The control unit of an indoor AGV is a sheet-metal case with back, top and bottom. It lacks a front and sides, and this part supplies them. Fitters take it off for every fault, with a screwdriver.

Take the middle of the case's back as datum. The case is 265 mm high and 257 mm wide over its side tabs, and its front lip stands 108.5 mm forward. It has M4 nuts:
- in the front lip, 90 mm either side of the centre and 122.5 below it;
- in each side tab, 46 and 98 mm forward and 120.5 above the centre.

A 0.25 kg sounder sits on the outside of the front. Its two M4 threads are 70 mm apart, 19 mm below the centre, and its screws come from inside. Its lead runs outside, from its top to the switch panel above, and has no plug.

Finished size is limited to 265 mm wide and 115 deep. Expect dust but no water. 200 a year.

Front and sides in one piece means a U: 261 mm wide, 110 deep and 265 high, with two bends. It draws off forward and opens three faces of the case at once. The sounder's lead lets it come only about 0.2 m, though, and until the lead has a plug, the cover can't be laid aside. I ask the wiring's designer for a keyed two-pole plug in the lead, about 80 mm from the sounder, where a fitter can part it before he draws the cover off. The cover needs no change for it.

I use 1.5 mm DC01, lasered, folded and powder coated. The cover carries only the sounder, and at this gauge it weighs about 1.5 kg, easy to hold in one hand. The front lies on the lip. The inside width is 258 mm, 1 more than that over the case's tabs. At 257 there would be no play: with 0.08 mm of coating on each of the four faces that meet, the cover would be 0.3 mm too tight and would jam or scrape. At 258 it keeps 0.7 mm of play, which the side screws take up, and the limit of 265 allows the 261 outside.

Six 4.5 mm holes meet the case's nuts: two low in the front and two high in each side. The cover is thus held at top and bottom, and every screw is reached from outside. Two more holes in the front take the sounder.

The left side also has two holes for M3 clinch nuts. Nothing on this AGV is fixed to them; an M3 x 6 screw closes each.

The part in CadQuery (millimetres):

```python
"""Control cover."""

import cadquery as cq

BOTH = (1, -1)
CLEAR = {3: 3.4, 4: 4.5, 5: 5.5, 6: 6.6, 8: 9}  # clearance holes
CLINCH = {3: (4.2, 6.3, 1.5), 4: (5.4, 7.9, 2), 5: (6.4, 8.7, 2), 6: (8.7, 11, 4)}  # hole, body, height
CASE_W = 261  # over the cover; 258 inside, for 257 over the case's tabs and the coating
CASE_H = 265
CASE_D = 110
COVER_T = 1.5
LIP_H = 20
TAB_H = 24
LIP_SCREW_X, LIP_SCREW_Z = 90, (LIP_H - CASE_H) / 2
TAB_SCREW_Y, TAB_SCREW_Z = (-98, -46), (CASE_H - TAB_H) / 2
SOUNDER_Z, SOUNDER_PITCH = -19, 70
SIDE_SCREW_Y, SIDE_SCREW_Z = -64, (-47, -108)  # on the cover's left side


def folded(width, depth, radius):
    """Block from y = -depth to 0, with its front upright edges rounded."""
    return (
        cq.Workplane("XY", origin=(0, -depth, 0))
        .box(width, depth, CASE_H, centered=(True, False, True))
        .edges("|Z and <Y")
        .fillet(radius)
    )


cover = folded(CASE_W, CASE_D, 2 * COVER_T).cut(folded(CASE_W - 2 * COVER_T, CASE_D - COVER_T, COVER_T))

front_holes = (
    cq.Workplane("XZ", origin=(0, -CASE_D, 0))
    .pushPoints(
        [(s * LIP_SCREW_X, LIP_SCREW_Z) for s in BOTH]
        + [(s * SOUNDER_PITCH / 2, SOUNDER_Z) for s in BOTH]
    )
    .circle(CLEAR[4] / 2)
    .extrude(-COVER_T)
)
tab_holes = (
    cq.Workplane("YZ")
    .pushPoints([(y, TAB_SCREW_Z) for y in TAB_SCREW_Y])
    .circle(CLEAR[4] / 2)
    .extrude(CASE_W / 2, both=True)
)
side_holes = (
    cq.Workplane("YZ", origin=(-CASE_W / 2, 0, 0))
    .pushPoints([(SIDE_SCREW_Y, z) for z in SIDE_SCREW_Z])
    .circle(CLINCH[3][0] / 2)
    .extrude(COVER_T)
)

result = cover.cut(front_holes).cut(tab_holes).cut(side_holes)
```
